Mounting plate for a cart's control cabinet, 60 a year. The cabinet is 456 x 318 mm inside. Its back has four M6 standoffs at (±188, ±30) from the centre.

Units, by centre and screw spacing (across x up), all M4 with 4 mm feet and 8 mm screws:
- two motor controllers (±120, -95), 142 x 70
- contactor (0, -95), 0 x 74
- isolator (-15, 35), 0 x 104
- converter (-115, 10), 104 x 0
- receiver (-130, 105), 124 x 0
- terminals (-12, 125), 84 x 0
- safety relay (105, -8), 114 x 0
- resistor (0, -37), 44 x 0

A circuit board centred on (112, 85) stands on six press-in standoffs for 4.2 mm holes, at (±70, ±45) and (0, ±31) from its own centre. The units reach 198 mm sideways and 143 mm up or down, and weigh about 3.5 kg together. Everything is wired on the bench before it goes in.

The units' outline asks for at least 396 x 286 mm. A plate of 400 x 300 covers it and leaves 28 mm beside it and 9 mm above and below in the cabinet, so it goes in fully wired.

I choose 4 mm sheet because the M4 screws reach just 4 mm past the units' feet. The threads can be cut in the plate itself, with no nuts behind, and no screw end stands out at the back.

Galvanised steel needs no paint, so the power units sit on bare metal and lose heat into it.

The laser cuts the outline, with 6 mm corners, and all the holes. Twenty-two are then tapped M4, six of 4.2 mm take the board's standoffs, and four of 6.6 mm pass the mounting screws.

The part in CadQuery (millimetres):

```python
"""Backplate."""

import cadquery as cq

SIDES = (-1, 1)
PASS = {3: 3.4, 4: 4.5, 5: 5.5, 6: 6.6, 8: 9, 10: 11, 12: 13.5, 16: 17.5}
PANEL = (400, 300)
PANEL_T = 4
PANEL_SCREWS = (376, 60)
CONTROLLER_AT = [(s * 120, -95) for s in SIDES]
CONTROLLER_SCREWS = (142, 70)
CONTACTOR_AT = (0, -95)
CONTACTOR_SCREWS = (0, 74)
ISOLATOR_AT = (-15, 35)
ISOLATOR_SCREWS = (0, 104)
CONVERTER_AT = (-115, 10)
CONVERTER_SCREWS = (104, 0)
RECEIVER_AT = (-130, 105)
RECEIVER_SCREWS = (124, 0)
TERMINALS_AT = (-12, 125)
TERMINALS_SCREWS = (84, 0)
SAFETY_AT = (105, -8)
SAFETY_SCREWS = (114, 0)
RESISTOR_AT = (0, -37)
RESISTOR_SCREWS = (44, 0)
BOARD_AT = (112, 85)
BOARD_SCREWS = (140, 90)
BOARD_PROPS = (0, 62)
BOARD_STAND_D = 4.2


def corners(span, centre=(0, 0)):
    """A pattern of four holes, or of two where one span is 0."""
    return sorted({(centre[0] + a * span[0] / 2, centre[1] + b * span[1] / 2) for a in SIDES for b in SIDES})


PANEL_TAPS = [p for at, span in [*[(c, CONTROLLER_SCREWS) for c in CONTROLLER_AT], (CONTACTOR_AT, CONTACTOR_SCREWS), (ISOLATOR_AT, ISOLATOR_SCREWS),
                                 (CONVERTER_AT, CONVERTER_SCREWS), (RECEIVER_AT, RECEIVER_SCREWS), (TERMINALS_AT, TERMINALS_SCREWS),
                                 (SAFETY_AT, SAFETY_SCREWS), (RESISTOR_AT, RESISTOR_SCREWS)] for p in corners(span, at)]
BOARD_HOLES = corners(BOARD_SCREWS) + corners(BOARD_PROPS)
BOARD_STANDS = [(BOARD_AT[0] + u, BOARD_AT[1] + v) for u, v in BOARD_HOLES]

result = (
    cq.Workplane("XY")
    .box(*PANEL, PANEL_T, centered=(True, True, False))
    .edges("|Z")
    .fillet(6)
    .faces(">Z")
    .workplane(origin=(0, 0, PANEL_T))
    .pushPoints(corners(PANEL_SCREWS))
    .hole(PASS[6])
    .pushPoints(PANEL_TAPS)
    .hole(4)  # M4
    .pushPoints(BOARD_STANDS)
    .hole(BOARD_STAND_D)
)
```
